- Base plate of a welded steel pedestal that carries a linear robot. Datum: the machine's centre plane, x to the left; the pedestal's middle, y to the rear.
- Below: a ground steel deck with M12 threads at (381, -195), (381, 0), (381, 195), (495, -195), (495, 150), (495, 195), and 10 mm dowels at (438, ±195).
- Above, welded on: two 20 mm cheeks, x 385 to 475, centred on y = ±100; between them two 10 mm webs at x = 407 and 453.
- A cable conduit rises at (478, -142) in a rubber bush made for a 40 mm hole, 20 mm long.
- Room: x 254 to 530, y -239 to 230.
- Load: 4.1 kN front to back, 460 mm above the deck.
- Must sit flat after welding.
- 12 a year.

Welded steel above and a ground deck below call for a flat S235 plate, 156 × 440 × 20, with 6 mm corners. At 12 a year a laser cuts the outline with no tooling. The blank starts thicker, because welding pulls it out of flat. After stress relief the underside is faced to 20, and only then are the holes drilled.

The 440 length lets the end screws sit 390 apart, outside the cheeks. The push gives 4,100 × 0.46 = 1,890 N m, so the two screws at one end each see about 1,890 / 0.39 / 2 = 2.4 kN, which is light for M12. The holes are 13.5, to leave room for squaring the robot. Once it's true, the two 10 mm dowel holes are reamed through foot and deck together.

The 40 mm hole takes the conduit's bush over the full thickness.

The part in CadQuery (millimetres):

```python
"""Left foot. Here x runs to the right, so the brief's x values come out negative; z runs up from the deck."""

import cadquery as cq

CLEARANCE = {3: 3.4, 4: 4.5, 5: 5.5, 6: 6.6, 8: 9, 10: 11, 12: 13.5}
LEAD_IN = 0.5
PLATE_T = 20
FOOT_X, FOOT_L = (360, 516), 440
FOOT_BOLTS = [(381, -195), (381, 0), (381, 195), (495, -195), (495, 150), (495, 195)]
FOOT_DOWELS, CONDUIT_AT, CONDUIT_HOLE = [(438, -195), (438, 195)], (478, -142), 40


def seat(body, points, d):
    """A reamed or bored H7 hole with a lead-in."""
    top = body.faces(">Z").workplane(origin=(0, 0, PLATE_T))
    return top.pushPoints(points).cskHole(d, d + 2 * LEAD_IN, 90)


def make_right_foot():
    foot = (
        cq.Workplane("XY", origin=(sum(FOOT_X) / 2, 0, 0))
        .box(FOOT_X[1] - FOOT_X[0], FOOT_L, PLATE_T, centered=(True, True, False))
        .edges("|Z")
        .fillet(6)
        .faces(">Z")
        .workplane(origin=(0, 0, PLATE_T))
        .pushPoints(FOOT_BOLTS)
        .hole(CLEARANCE[12])
    )
    foot = seat(foot, FOOT_DOWELS, 10)
    return (
        foot.faces(">Z")
        .workplane(origin=(0, 0, PLATE_T))
        .pushPoints([CONDUIT_AT])
        .hole(CONDUIT_HOLE)
    )


piece = make_right_foot()

result = piece.mirror("YZ")
```
